Where the rod leaves the barrel of a platform leg, it needs a plain bearing. The rod is hard chromed and ground to 31.96, and slides up to 250 mm/s through a 250 mm stroke, thousands of hours a year in small back-and-forth moves.

The bearing sits in a 38 mm bore in the aluminium front cap. Between the cap's inner face and the rod wiper there are 28 mm. Payload forces run along the rod, since the leg is pivoted at both ends. What remains is the leg's own weight and inertia: about 200 N of side load with the rod fully out. The rod's inner end is screwed to a carrier that slides in the barrel on two guide strips; with the rod fully out, their middle is still about 70 mm from the bearing's. Play here is felt at the deck, so keep it small. The wiper keeps dust off, and grease from the barrel reaches the rod. 240 pieces a year.

Phosphor bronze runs well on hard chrome with little grease, and a plain sleeve can be turned from tube.

The outside is 38.06 for a press fit in the 38 bore. Pressing closes the inside by about 0.04, so I turn it to 32.06. It ends near 32.02 and leaves 0.06 on the 31.96 rod: free to slide, with little play.

At 26 long it uses most of the room before the wiper, and length spreads the load. What keeps the rod from tilting is this sleeve and the carrier together, about 70 mm apart or more. The pressure is slight: 200 / (32 × 25) = 0.25 MPa. The wall is 3 mm.

Both ends have 0.5 chamfers, inside and out, so the sleeve starts squarely in the cap and the rod does not catch when it is passed through.

The model, in CadQuery:

```python
"""Rod bush."""

import cadquery as cq

BUSH_OD = 38
BUSH_L = 26
ROD_D = 32
LEAD_IN = 0.5
RUN_PLAY = 0.06
PRESS = 0.06


def section(points):
    """Half the section of a round piece, from (diameter, height) corners."""
    return cq.Workplane("XZ").polyline([(d / 2, z) for d, z in points]).close()


def chamfered_tube(outer, inner, length):
    c = LEAD_IN
    return [
        (inner + 2 * c, 0),
        (outer - 2 * c, 0),
        (outer, c),
        (outer, length - c),
        (outer - 2 * c, length),
        (inner + 2 * c, length),
        (inner, length - c),
        (inner, c),
    ]


BUSH_SIZES = (BUSH_OD + PRESS, ROD_D + RUN_PLAY, BUSH_L)  # its bore closes by 0.04 when it is pressed in
points = chamfered_tube(*BUSH_SIZES)

result = section(points).revolve(360, (0, 0, 0), (0, 1, 0))
```
